Foot of a painting robot, 300 a year. Solvent mist outside, purge air and wiring inside. Datum: turning axis, floor z 0, x forward. Floor: M16 anchors at x −225 and 200, y ±170; 12 mm pins at (165, −178), (−190, 178). Turntable ring: outside 295, underside z 200.6, twelve M8 on 280; the reducer centres it. Its face seal runs at z 223. Reducer: pilot 113, flange 133 seated at z 187, down to z 167, sixteen M5 on 123, greased. Cable guide: bearing 28 × 8 from z 150. Cable tube: 34 across, radius 89, down to z 146, swings 104° each way from the rear. Turret buffers: 15 kN at radius 82, z 186.5, on faces at y ±12 ahead. Covers: front, x 190, 216 × 174; sides, 205 from the axis, closing 21° rearward, 240 × 182; bottom, 346 across, z 8.

The foot has to hold a ring, a reducer and a bearing on one axis and enclose the wiring. I choose grey iron, sand-cast: its weight stands on the floor, and casting gives the hollow shape at this volume. Walls are 9 mm and the feet 28 mm. One core forms the inside. It is held through the bottom and three windows, which later let hands in.

The ring lies on a ledge, 14.6 mm thick under the heads of its bolts, which go in from below. Its seat leaves 0.2 mm all round, because the reducer centres it. The reducer stands on a boss in a pocket. Round the boss runs a cable slot, 40 mm wide over ±107°, which clears the tube by 3 mm each side.

The stop is a lug, 24 mm thick and 41 mm long at its foot, between boss and pocket wall. Standing alone it would see 15,000 × 26.5 ÷ (41 × 24² ÷ 6) = 101 MPa, half of what a 200 MPa iron bears; boss and pocket wall support it besides.

CAD program (CadQuery, mm):

```python
"""Base."""

import math
import cadquery as cq

UP, DOWN = ((1, 0, 0), (0, 0, 1)), ((1, 0, 0), (0, 0, -1))
NEAR = ((1, 0, 0), (0, -1, 0))
FRONT = ((0, 1, 0), (1, 0, 0))


def facing(way, x=0, y=0, z=0):
    return cq.Plane((x, y, z), *way)


def polar(radius, angle, centre=(0, 0)):
    return centre[0] + radius * math.cos(math.radians(angle)), centre[1] + radius * math.sin(math.radians(angle))


def circle_of(diameter, count, start=0):
    return [polar(diameter / 2, start + 360 * k / count) for k in range(count)]


def corners(x0, x1, y0, y1, *radius):
    return [(x0, y0, *radius), (x1, y0, *radius), (x1, y1, *radius), (x0, y1, *radius)]


PITCH = {5: 0.8, 6: 1}
CLEARANCE = {8: 9}
DRILL_POINT, JIG_POINT = (math.tan(math.radians(90 - angle / 2)) / 2 for angle in (140, 118))  # of carbide and steel drills, per diameter

STOCK = 3  # on the machined faces of large castings
GAP = 0.8
FOAM_GAP = 2
PRESS = 0.02  # comes off the seat of a ring that is pressed in (N7); half of it goes on a journal (k5)
PLUG_SUNK = 0.5
ZERO_MARK = (3, 1)  # diameter and depth
REDUCER_FLANGE, REDUCER_PILOT = 133, 113
REDUCER_FRONT, REDUCER_SEAT, REDUCER_LENGTH = 20, 42, 62  # below the output face; the flange lies between front and seat
RING, RING_CIRCLES = (220, 295, 25.4), (235, 280)  # crossed roller ring of axis 1 with mounting holes, sealed: bore, outside, width; its two bolt circles
BEARING_6001 = (12, 28, 8)
SEAL_1 = (292, 306, 8)
BASE_RADIUS, BASE_HEIGHT, BASE_REAR, BASE_EDGE = 222, 225, 262, 16
BASE_WALL, BASE_FLANGE, BASE_OPENING = 9, 22, 310
SIDE_ANGLE, SIDE_WALL, SIDE_FACE = 21, 201, 205
FOOT_HEIGHT, ANCHOR_HOLE, ANCHOR_SEAT = 28, 18, 34
FOOT = [(227, -199, 22), (227, -150, 22), (150, -112), (-200, -90), (-252, -150, 22), (-252, -199, 22)]
ANCHORS = corners(-225, 200, -170, 170)  # M16 anchors; a socket spanner clears the side covers
FOOT_DOWELS, DOWEL = [(165, -178), (-190, 178)], (12, 30)  # holes for the floor's two pins, which place a refitted robot
DECK_TOP, DECK_UNDER, POCKET_RADIUS, POCKET_OUTSIDE, LEDGE_UNDER = 160, 148, 111, 122, 186
HARNESS_RADIUS, SLOT_WIDTH, SLOT_SWEEP = 89, 40, 107
STOP_LUG, LUG_HALF = [(62, 159), (114, 159), (114, 190), (104, 190), (100, 197), (74, 197), (73, 190), (62, 190)], 12
RING_Z = BASE_HEIGHT + 1 - RING[2]
OUTPUT_1 = 229
CASE_1_FACE = OUTPUT_1 - REDUCER_SEAT
FRONT_FACE = facing(FRONT, 190)
FRONT_WINDOW = (-84, 84, 36, 160)
FRONT_RECESS = 187
SIDE_COVER, SIDE_WINDOW, COVER_SHEET = (-160, 80, 32, 214), (-136, 56, 56, 178), 4
SIDE_PLANE = facing(NEAR, y=-SIDE_FACE)  # before it is turned by the side's angle
SIDE_POINTS = corners(-148, 68, 44, 202)
SIDE_BOSS = 18  # keeps the lower screws' holes blind
FLOOR_FACE, FLOOR_PLATE, FLOOR_SHEET = facing(DOWN, z=8), 346, 4
OUTER_RING_FACE, OUTER_RING_POINTS = facing(DOWN, z=RING_Z), circle_of(RING_CIRCLES[1], 12, 15)
OUTER_RING_GRIP, OUTER_RING_SINK = RING_Z - LEDGE_UNDER, (3, 16)
SEAL_1_Z = BASE_HEIGHT - 2
RELIEF_Z, RELIEF_DIAMETER = 193, 257  # under the inner ring and its screws
SWIVEL_HOLE_Z = 138
FILL_1 = facing(DOWN, 42, 0, DECK_UNDER)  # grease for reducer 1, reached through the front window
BASE_MARK = facing(UP, -164, 0, BASE_HEIGHT)
EARTH_SCREW, EARTH_SEAT = facing(DOWN, 60, -60, DECK_UNDER + 1), 16  # on a bare spot of the casting


def outline(points):
    """A face through (x, y) or (x, y, corner radius)."""
    sketch = cq.Sketch().polygon([p[:2] for p in points + points[:1]])
    for x, y, *radius in points:
        if radius:
            sketch = sketch.reset().vertices(cq.selectors.NearestToPointSelector((x, y, 0))).fillet(radius[0])
    return sketch.reset()


def turned(profile):
    """A body of revolution about z, from (radius, z) or (radius, z, corner radius)."""
    return cq.Workplane("XZ").placeSketch(outline(profile)).revolve(360, (0, 0), (0, 1))


def slab(sketch, z, height, edge, draft):
    """A face drawn upward from z, with draft from the face and a rounded end."""
    return (
        cq.Workplane("XY", origin=(0, 0, z))
        .placeSketch(sketch)
        .extrude(height, taper=draft)
        .faces(">Z").edges().fillet(edge)
    )


def prism(points, plane, z0, z1):
    return cq.Workplane(plane).workplane(offset=z0).placeSketch(outline(points)).extrude(z1 - z0)


def placed(shape, plane, points=((0, 0),)):
    """The shape at each of the points on the plane."""
    spots = [p[:2] for p in points]
    return cq.Workplane(plane).pushPoints(spots).eachpoint(shape, useLocalCoordinates=True, combine=True)


def on_sides(body):
    """A body drawn on the side plane, on both sides of the base."""
    return body.rotate((0, 0, 0), (0, 0, 1), -SIDE_ANGLE).mirror("XZ", union=True)


def tap_holes(plane, points, size, length, grip):
    """Holes for screws on the tapped face; the heads bear grip above it."""
    tap_depth = math.ceil(length - grip + 1.5 * PITCH[size])
    drill_depth = tap_depth + math.ceil(2.5 * PITCH[size])
    core = size - PITCH[size]
    hole = turned([(0, 0.5), (size / 2, 0.5), (size / 2, -tap_depth), (core / 2, -tap_depth), (core / 2, -drill_depth), (0, -drill_depth - core * DRILL_POINT)])
    return placed(hole.val(), plane, points)


def plain_holes(plane, points, d, z0, z1):
    return cq.Workplane(plane).workplane(offset=z0).pushPoints(points).circle(d / 2).extrude(z1 - z0)


def dowel_holes(points, d, length):
    """The reamed holes above the floor."""
    deep, r = length / 2 + 1, d / 2
    hole = turned([(0, -0.5), (r, -0.5), (r, deep), (r - 0.1, deep), (r - 0.1, deep + 1), (0, deep + 1 + (d - 0.2) * DRILL_POINT)])
    return placed(hole.val(), facing(UP), points)


def drilled(plane, d, depth):
    return placed(turned([(0, 1), (d / 2, 1), (d / 2, -depth), (0, -depth - d * JIG_POINT)]).val(), plane)


def port(plane, depth, size=6, pitch=1):
    """A hole from the plane into a room, tapped at its mouth for a plug that lies just under the surface."""
    tap_depth = math.ceil(PLUG_SUNK + size + 3 * pitch)
    return drilled(plane, size - pitch, depth).union(plain_holes(plane, [(0, 0)], size, -tap_depth, 1))


def seat(z, d, depth, lead=0):
    """A machined round recess, depth high over its floor. The reducer's is an H7 fit and the bearing's N7; the ring's has play."""
    r, top = d / 2, z + depth
    mouth = [(r, top - lead), (r + lead, top), (r + lead, top + 0.2), (0, top + 0.2)] if lead else [(r, top), (0, top)]
    return turned([(0, z), (r, z), *mouth])


def base_plan(inset):
    """Round in front, with two flats that close in toward the rear."""
    radius, flat = BASE_RADIUS - inset, SIDE_WALL - inset
    sin, cos = math.sin(math.radians(SIDE_ANGLE)), math.cos(math.radians(SIDE_ANGLE))
    rear = inset - BASE_REAR
    rear_half = (flat + rear * sin) / cos
    chord = math.sqrt(radius ** 2 - flat ** 2)
    x, y = chord * cos - flat * sin, chord * sin + flat * cos
    wire = (
        cq.Workplane("XY")
        .moveTo(rear, -rear_half)
        .lineTo(x, -y)
        .threePointArc((radius, 0), (x, y))
        .lineTo(rear, rear_half)
        .close()
        .val()
    )
    return (
        cq.Sketch()
        .face(wire)
        .vertices("<X").fillet(45 - inset).reset()
        .vertices(">X").fillet(120 - inset).reset()
    )


def grown(box, by):
    return box[0] - by, box[1] + by, box[2] - by, box[3] + by


def cable_slot():
    start, end = 180 - SLOT_SWEEP, 180 + SLOT_SWEEP
    inner, outer = HARNESS_RADIUS - SLOT_WIDTH / 2, HARNESS_RADIUS + SLOT_WIDTH / 2
    return (
        cq.Workplane("XY", origin=(0, 0, DECK_UNDER - 4))
        .moveTo(*polar(outer, start))
        .threePointArc((-outer, 0), polar(outer, end))
        .threePointArc(polar(SLOT_WIDTH / 2, end + 90, polar(HARNESS_RADIUS, end)), polar(inner, end))
        .threePointArc((-inner, 0), polar(inner, start))
        .threePointArc(polar(SLOT_WIDTH / 2, start - 90, polar(HARNESS_RADIUS, start)), polar(outer, start))
        .close()
        .extrude(DECK_TOP - DECK_UNDER + 8)
    )


def side_pad():
    """Its cast bevel reaches 1 mm under the milled face, which is then as large as the cover."""
    return prism(corners(*grown(SIDE_COVER, 1), 9), SIDE_PLANE, -16, STOCK).faces("<Y").edges().chamfer(STOCK + 1)


def base_outside():
    foot = slab(outline(FOOT), -STOCK, FOOT_HEIGHT + STOCK, edge=4, draft=2)
    # pocket for the ring and reducer 1, with the boss left standing in it
    ring, boss, top = RING[1] / 2 - STOCK, REDUCER_FLANGE / 2 + 1, CASE_1_FACE + STOCK
    bore, floor = REDUCER_PILOT / 2 - STOCK, OUTPUT_1 - REDUCER_LENGTH + 1
    pocket = turned([(0, floor), (bore - 1, floor, 3), (bore, top), (boss, top), (boss + 1, DECK_TOP, 3), (POCKET_RADIUS - 1.5, DECK_TOP, 3), (POCKET_RADIUS, RING_Z + STOCK),
                     (ring - 1, RING_Z + STOCK, 2), (ring, BASE_HEIGHT + 1), (0, BASE_HEIGHT + 1)])
    pocket = pocket.cut(prism(STOP_LUG, facing(NEAR), -LUG_HALF, LUG_HALF))
    return (
        slab(base_plan(0), -STOCK, BASE_HEIGHT + STOCK, edge=BASE_EDGE, draft=1)
        .union(foot)
        .union(foot.mirror("XZ"))
        .union(on_sides(side_pad()))
        .cut(prism(corners(-124, 124, -20, FRONT_RECESS), FRONT_FACE, STOCK, 50))
        .cut(pocket)
    )


def base_room():
    ledge = RING[1] / 2 + 14
    deck = turned([(0, SWIVEL_HOLE_Z + 2), (22, SWIVEL_HOLE_Z + 2, 3), (28, DECK_UNDER, 3), (POCKET_OUTSIDE, DECK_UNDER, 8), (POCKET_OUTSIDE, LEDGE_UNDER - 2, 3),
                   (ledge, LEDGE_UNDER - 2, 8), (ledge, BASE_HEIGHT), (0, BASE_HEIGHT)])
    boss = cq.Solid.makeCone(12, 12 - SIDE_BOSS * math.tan(math.radians(10)), SIDE_BOSS, cq.Vector(0, 0, 0), cq.Vector(0, 0, -1))
    return (
        slab(base_plan(BASE_WALL), BASE_FLANGE, BASE_HEIGHT - BASE_WALL - 2 - BASE_FLANGE, edge=8, draft=1)
        .cut(deck)
        .cut(prism(corners(-140, 140, 0, FRONT_RECESS + BASE_WALL), FRONT_FACE, -15, 50))  # the brow over the front cover is cored out
        .cut(on_sides(placed(boss, SIDE_PLANE, SIDE_POINTS[:2])))
        .union(plain_holes(facing(UP), [(0, 0)], BASE_OPENING, -STOCK - 1, BASE_FLANGE + 1))
        .union(prism(corners(*FRONT_WINDOW, 14), FRONT_FACE, -20, STOCK + 1))
        .union(on_sides(prism(corners(*SIDE_WINDOW, 14), SIDE_PLANE, -24, STOCK + 1)))
        .union(cable_slot())
    )


base = base_outside().cut(base_room())

# machined flats
base = (
    base
    .cut(prism(corners(-BASE_REAR - 5, 235, -230, 230), facing(DOWN), 0, STOCK + 1))
    .cut(prism(corners(-124, 124, -20, FRONT_RECESS - 1, 10), FRONT_FACE, 0, STOCK + 1))
    .cut(on_sides(prism(corners(*grown(SIDE_COVER, 3), 10), SIDE_PLANE, 0, STOCK + 1)))
)

# machined seats
base = (
    base
    .cut(plain_holes(FLOOR_FACE, [(0, 0)], FLOOR_PLATE + 4, 0, FLOOR_FACE.origin.z + 1))
    .cut(seat(SEAL_1_Z, SEAL_1[1] + 6, 3))
    .cut(seat(RING_Z, RING[1] + 0.4, SEAL_1_Z - RING_Z, 1))  # the outer ring finds its place on the bolted reducer before its screws are tightened
    .cut(seat(CASE_1_FACE, 144, STOCK + 1))
    .cut(seat(OUTPUT_1 - REDUCER_LENGTH - 1, REDUCER_PILOT, REDUCER_LENGTH - REDUCER_SEAT + 1, 0.5))
    .cut(seat(150, BEARING_6001[1] - PRESS, 16, 0.5))
    .cut(seat(SWIVEL_HOLE_Z, 23, 13))
    .cut(turned(corners(POCKET_RADIUS - 3, RELIEF_DIAMETER / 2, RELIEF_Z, RING_Z + 1)))
)

# holes
base = (
    base
    .cut(plain_holes(facing(UP), ANCHORS, ANCHOR_HOLE, -1, FOOT_HEIGHT))
    .cut(plain_holes(facing(UP), ANCHORS, ANCHOR_SEAT, FOOT_HEIGHT - 2, FOOT_HEIGHT + 1))
    .cut(dowel_holes(FOOT_DOWELS, *DOWEL))
    .cut(plain_holes(OUTER_RING_FACE, OUTER_RING_POINTS, CLEARANCE[8], -1, OUTER_RING_GRIP + 1))
    .cut(plain_holes(OUTER_RING_FACE, OUTER_RING_POINTS, OUTER_RING_SINK[1], OUTER_RING_GRIP, OUTER_RING_GRIP + OUTER_RING_SINK[0]))
    .cut(port(FILL_1, 20))
    .cut(drilled(BASE_MARK, *ZERO_MARK))
    .cut(plain_holes(EARTH_SCREW, [(0, 0)], EARTH_SEAT, 0, 2))
    .cut(plain_holes(EARTH_SCREW, [(0, 0)], 6, DECK_UNDER - DECK_TOP, 1))
    .cut(tap_holes(FLOOR_FACE, circle_of(330, 12, 15), 5, 12, FLOOR_SHEET + GAP))
    .cut(tap_holes(FRONT_FACE, corners(-96, 96, 24, 172), 6, 12, 4 + GAP))
    .cut(on_sides(tap_holes(SIDE_PLANE, SIDE_POINTS, 6, 14, COVER_SHEET + FOAM_GAP)))
    .cut(tap_holes(facing(UP, z=CASE_1_FACE), circle_of(123, 16, 11.25), 5, 30, REDUCER_SEAT - REDUCER_FRONT))
)

result = base
```
